Servo motor shaft, 3,000 a year. Positions run rearward from the motor's mounting face.

- Pinion: 10 H6 bore, -24 to -7, its mouth widened to 11.6 over the last 1.4, end wall to -26.5, pressed on; M6 nut before it
- Bearings: 12 mm bore, -7 to 1; 10 mm bore, 168 to 176
- Seal for 15 mm, 4 to 11; oil creeping past must be thrown off before 12.5
- Brake hub: 15.98 bore, 31.5 to 43.5, from the front; key 5 x 5 x 10
- Rotor: end plates, 15.97 bore, at 51.5 and 148.5, 7 long; between them three 30 mm packs, 16.05 bore, keys 3 x 3 x 25 at 0, 10 and 20°; all from the rear
- Resolver rotor: 9.52 bore, 182.65 to 198.65, behind a spacer; clamped by an M4 screw
- 770 N at -20.75; 5.5 N m peak; 4,500 rpm

Parts arrive from both ends, so the shaft is thickest in the middle and steps down each way. A 20 mm collar from 43.5 to 51.5 stops the brake hub on one side and the rotor on the other. The hub passes clear over the 15 mm seal track and a 15.5 mm neck before it meets its 16 mm seat.

Under the tooth load the worst section is the end of the 10.02 mm pinion seat: 770 N x 13.26 mm gives 103 MPa in bending. A 2 mm radius leads from there into the bearing seat. Quenched and tempered 42CrMo4 carries this easily, and its surface can be induction-hardened for the seal's lip. The shaft is turned from bar, then the seats are ground between centres. A flat nose and a square-mouthed M4 hole would give these no cone to run on, so the nose has a 60° centre 3.35 mm across with a 1.6 mm pilot, within its 4.6 mm flat, and the tail's M4 hole a 60° countersink 6 mm across, which leaves 8.3 mm of thread.

Behind the track a groove 14 mm across throws off creeping oil. The three rotor keyways are turned 10° apart. The tail ends 0.65 mm short of the resolver's face, so its screw clamps the rotor, not the shaft.

The model, in CadQuery:

```python
"""Shaft."""

from math import cos, radians, sin, tan
import cadquery as cq

FRONT_L, TUBE_L, REAR_L = 40.5, 126, 22
TUBE_AT = FRONT_L
REAR_AT = TUBE_AT + TUBE_L
BACK_AT = REAR_AT + REAR_L
TAP_DRILL = {3: 2.5, 4: 3.3}
SPIGOT_L = 8
LIP_T = 1
FRONT_BEARING = (12, 28, 8)  # 6001, open
REAR_BEARING = (10, 26, 8)  # 6000-2Z
FRONT_SEAT_D, REAR_SEAT_D = (size[0] + 0.005 for size in (FRONT_BEARING, REAR_BEARING))  # the middle of k5
FRONT_BEARING_AT = LIP_T - SPIGOT_L
SHOULDER_AT = FRONT_BEARING_AT + FRONT_BEARING[2]
SEAL = (15, 30, 7)  # DIN 3760
REAR_BEARING_AT = REAR_AT + 1.5
BRAKE_AT = 13.5
BRAKE_PILOT_L = 1
BRAKE_MAGNET_L = 17
HUB_AT = BRAKE_AT + BRAKE_MAGNET_L + 1
HUB_L = 12
HUB_SEAT_D = 16
BRAKE_KEY = (5, 5, 10)  # DIN 6885 A
BRAKE_KEY_SUNK = 3
STACK_L = 90
STACK_AT = TUBE_AT + (TUBE_L - STACK_L) / 2
STACK_END_AT = STACK_AT + STACK_L
CORE_SEAT_D = 16
CORE_KEY, CORE_KEY_SUNK = (3, 3, 25), 1.8  # DIN 6885 A
PACKS = 3
SKEW = 10
PACK_L = STACK_L / PACKS  # stacked to within half a sheet
PLATE_T = 7
PINION_AT = -26.5
PINION_BORE, PINION_PRESS = 10, 0.02  # 0.011 tight at the least, which grips 14 N m
PINION_WALL = 2.5
NOSE_BLEND_R, SHOULDER_R = 2, 0.3  # between the seats of pinion and bearing, and at the bearings' shoulders
DRAW = 0.5  # a seat ends this far short of what is clamped on it
STUD_D, STUD_RELIEF_D, STUD_RELIEF_L, NOSE_AT = 6, 4.6, 2, -34.5  # M6
THROWER_D, THROWER_W = 14, 1.1  # a groove behind the seal's track, whose edges throw off creeping oil
TRACK_END_AT = BRAKE_AT - BRAKE_PILOT_L - THROWER_W
FRONT_NECK_D = 15.5
COLLAR_D, COLLAR_AT, COLLAR_END_AT = 20, HUB_AT + HUB_L, STACK_AT - PLATE_T
CORE_SEAT_END_AT = STACK_END_AT + PLATE_T + 1
REAR_NECK_D = 13
TAIL_THREAD_L, TAIL_DRILL_L = 10, 13  # M4
NOSE_CENTRE_D, NOSE_PILOT_D, NOSE_PILOT_L, TAIL_CENTRE_D = 3.35, 1.6, 3.5, 6  # centres of 60 degrees, between which the seats are ground
RESOLVER_L = 16
RESOLVER_SEAT_D = 9.5
RESOLVER_AT = BACK_AT - 6
RESOLVER_END_AT = RESOLVER_AT + RESOLVER_L
TAIL_AT = RESOLVER_END_AT - DRAW


def polar(r, angle, z=0):
    return cq.Vector(r * cos(radians(angle)), r * sin(radians(angle)), z)


def radial(r, angle, z):
    """A plane that looks away from the axis, with its x toward the front."""
    return cq.Plane(origin=polar(r, angle, z), xDir=(0, 0, -1), normal=polar(1, angle))


def lean(depth, draft):
    return depth * tan(radians(draft))


def section(points):
    """A half section through (r, z) points."""
    return cq.Workplane("XZ").polyline(points).close()


def drilled(d, depth, thread=0, thread_l=0):
    """A blind hole down from z = 0 with its drill point, and its thread at the major diameter."""
    mouth = [(thread / 2, 0), (thread / 2, -thread_l), (d / 2, -thread_l)] if thread else [(d / 2, 0)]
    return section([(0, 0), *mouth, (d / 2, -depth), (0, -depth - lean(d / 2, 20))]).revolve()


def shaft_steps():
    """Diameter, start, end and lead-in of each step, from the nose to the tail."""
    seat, seat_d = PINION_AT + PINION_WALL + DRAW, PINION_BORE + PINION_PRESS
    cone = (FRONT_SEAT_D - seat_d) / 2
    ends = {"stud": (STUD_D, seat - STUD_RELIEF_L, 0.7), "relief": (STUD_RELIEF_D, seat, 0), "pinion seat": (seat_d, FRONT_BEARING_AT + DRAW - cone, 0.4),
            "front bearing seat": (FRONT_SEAT_D, SHOULDER_AT, cone), "seal track": (SEAL[0], TRACK_END_AT + THROWER_W, 0.4), "front neck": (FRONT_NECK_D, HUB_AT, 0),
            "hub seat": (HUB_SEAT_D, COLLAR_AT, (HUB_SEAT_D - FRONT_NECK_D) / 2), "collar": (COLLAR_D, COLLAR_END_AT, 0.4), "core seat": (CORE_SEAT_D, CORE_SEAT_END_AT, 0.4),
            "rear neck": (REAR_NECK_D, REAR_BEARING_AT, 0.2), "rear bearing seat": (REAR_SEAT_D, RESOLVER_AT - DRAW, (REAR_SEAT_D - RESOLVER_SEAT_D) / 2),
            "resolver seat": (RESOLVER_SEAT_D, TAIL_AT, 0.4)}
    starts = [NOSE_AT] + [end for _, end, _ in ends.values()]
    return {name: (d, start, end, lead) for (name, (d, end, lead)), start in zip(ends.items(), starts)}


def shaft_keyways():
    """Angle, seat diameter, middle, key and depth of each keyway. Those of the three packs set the magnets' skew."""
    return [(0, HUB_SEAT_D, HUB_AT + HUB_L / 2, BRAKE_KEY, BRAKE_KEY_SUNK),
            *[(SKEW * k, CORE_SEAT_D, STACK_AT + (k + 0.5) * PACK_L, CORE_KEY, CORE_KEY_SUNK) for k in range(PACKS)]]


def step_outline(d, start, end, lead):
    """A step as (r, z) points, with its lead-in at the end from which its part is fitted."""
    r = d / 2
    if start < COLLAR_END_AT:
        return [(r - lead, start), (r, start + lead), (r, end)]
    return [(r, start), (r, end - lead), (r - lead, end)]


def shaft_section():
    steps = shaft_steps()
    points = dict.fromkeys((round(r, 4), round(z, 4)) for step in steps.values() for r, z in step_outline(*step))
    seat_d, _, seat_end, _ = steps["pinion seat"]
    sketch = cq.Sketch().polygon([(0, NOSE_AT), *points, (0, TAIL_AT), (0, NOSE_AT)])
    for r, z, radius in ((seat_d / 2, seat_end, NOSE_BLEND_R), (FRONT_SEAT_D / 2, SHOULDER_AT, SHOULDER_R), (REAR_SEAT_D / 2, REAR_BEARING_AT, SHOULDER_R)):
        sketch = sketch.reset().vertices(cq.selectors.NearestToPointSelector((r, z, 0))).fillet(radius)
    return sketch.reset()


shaft = cq.Workplane("XZ").placeSketch(shaft_section()).revolve()
for angle, seat, middle, (width, height, length), sunk in shaft_keyways():
    key = cq.Workplane(radial(seat / 2 - sunk, angle, middle)).slot2D(length, width).extrude(height)
    shaft = shaft.cut(key)
thrower = cq.Workplane("XY", origin=(0, 0, TRACK_END_AT)).circle(COLLAR_D / 2).circle(THROWER_D / 2).extrude(THROWER_W)
shaft = shaft.cut(thrower)
hole = drilled(TAP_DRILL[4], TAIL_DRILL_L, 4, TAIL_THREAD_L)
shaft = shaft.cut(hole.translate((0, 0, TAIL_AT)))
# centres in the nose and in the mouth of the tail's hole
nose_r, pilot_r, tail_r, pilot_end = NOSE_CENTRE_D / 2, NOSE_PILOT_D / 2, TAIL_CENTRE_D / 2, NOSE_AT + NOSE_PILOT_L
shaft = shaft.cut(section([(0, NOSE_AT), (nose_r, NOSE_AT), (pilot_r, NOSE_AT + lean(nose_r - pilot_r, 60)), (pilot_r, pilot_end), (0, pilot_end + lean(pilot_r, 30))]).revolve())
shaft = shaft.cut(section([(0, TAIL_AT), (tail_r, TAIL_AT), (0, TAIL_AT - lean(tail_r, 60))]).revolve())

result = shaft
```
